A small motor drives a drone's rotor at a fifth of its own speed. Please design the gear on the motor's shaft.

The wheel is acetal: 45 teeth, module 0.4, 20° pressure angle, profile shift -0.5, tip diameter 18.4 mm, face 2 mm wide. The axes are 10.8 mm apart.

The motor's shaft is 1.0 mm across, with a knurled end that points down. Taking the shaft's end as height 0, the wheel's face lies from 0.1 to 2.1, and a fixed floor begins at 2.7. The gear is fitted to the motor first, and the two then go down together through a 5 mm hole in that floor.

The motor gives 1.44 mN m in steady use and 2 mN m at peak, at up to about 34,500 rpm on a full battery. It runs dry and should be quiet. Four are in each craft, so we need 400,000 a year, at the lowest price.

A ratio of 5 to a 45-tooth wheel means 9 teeth. So few teeth would be undercut at the root, as the limit without shift is 17. A shift of +0.5 cures that, as (17 - 9) / 17 = 0.47 is needed. It matches the wheel's -0.5, so the axes stay 10.8 mm apart.

With this shift a full-height tooth would run to a point. I cut the addendum to 0.8 of the module, which leaves a land of about 0.16 mm. The tip diameter is then 4.64 mm, and the gear passes the 5 mm hole.

The peak load is 2 / 1.8 = 1.1 N on a tooth. PA6 carries it and runs quietly on acetal, which two gears of the same plastic do less well. At this number it is injection moulded, with all teeth in one mould half so that no step crosses a flank.

It is 2.5 mm wide and overlaps the wheel on both sides. The bore is 0.96 mm, and the press of 0.04 mm on the knurl carries the torque.

The part in CadQuery (millimetres):

```python
"""Pinion. The end of the motor's shaft, height 0 in the brief, lies at z = 23.9 here; z points up."""

import math
import cadquery as cq

PRESS = 0.04
MODULE = 0.4
PINION_TEETH = 9
TOOTH_SHIFT = 0.5
BACKLASH = 0.04
MOTOR_SHAFT_D = 1
PINION_Z = 23.9
PINION_WIDTH = 2.5


def tan(angle):
    return math.tan(math.radians(angle))


def polar(radius, angle):
    return radius * math.cos(math.radians(angle)), radius * math.sin(math.radians(angle))


def gear_outline(plane, teeth, shift, addendum):
    """Involute teeth of 20 degrees, the first on +x."""
    pitch = MODULE * teeth / 2
    base, tip, root = pitch * math.cos(math.radians(20)), pitch + MODULE * (addendum + shift), pitch - MODULE * (1.35 - shift)
    involute = lambda angle: math.tan(angle) - angle
    thickness = MODULE * (math.pi / 2 + 2 * shift * tan(20)) - BACKLASH
    half = lambda r: math.degrees(thickness / (2 * pitch) + involute(math.radians(20)) - involute(math.acos(min(base / r, 1))))
    flank = (base + tip) / 2
    outline = plane.moveTo(*polar(base, -half(base)))
    for tooth in range(teeth):
        middle, following = 360 * tooth / teeth, 360 * (tooth + 1) / teeth
        outline = (
            outline
            .threePointArc(polar(flank, middle - half(flank)), polar(tip, middle - half(tip)))
            .lineTo(*polar(tip, middle + half(tip)))
            .threePointArc(polar(flank, middle + half(flank)), polar(base, middle + half(base)))
            .lineTo(*polar(root, middle + half(base)))
            .lineTo(*polar(root, following - half(base)))
            .lineTo(*polar(base, following - half(base)))
        )
    return outline.close()


def make_pinion():
    return (
        gear_outline(cq.Workplane("XY", origin=(0, 0, PINION_Z)), PINION_TEETH, TOOTH_SHIFT, 0.8)
        .moveTo(0, 0)
        .circle((MOTOR_SHAFT_D - PRESS) / 2)
        .extrude(PINION_WIDTH)
    )


result = make_pinion()
```
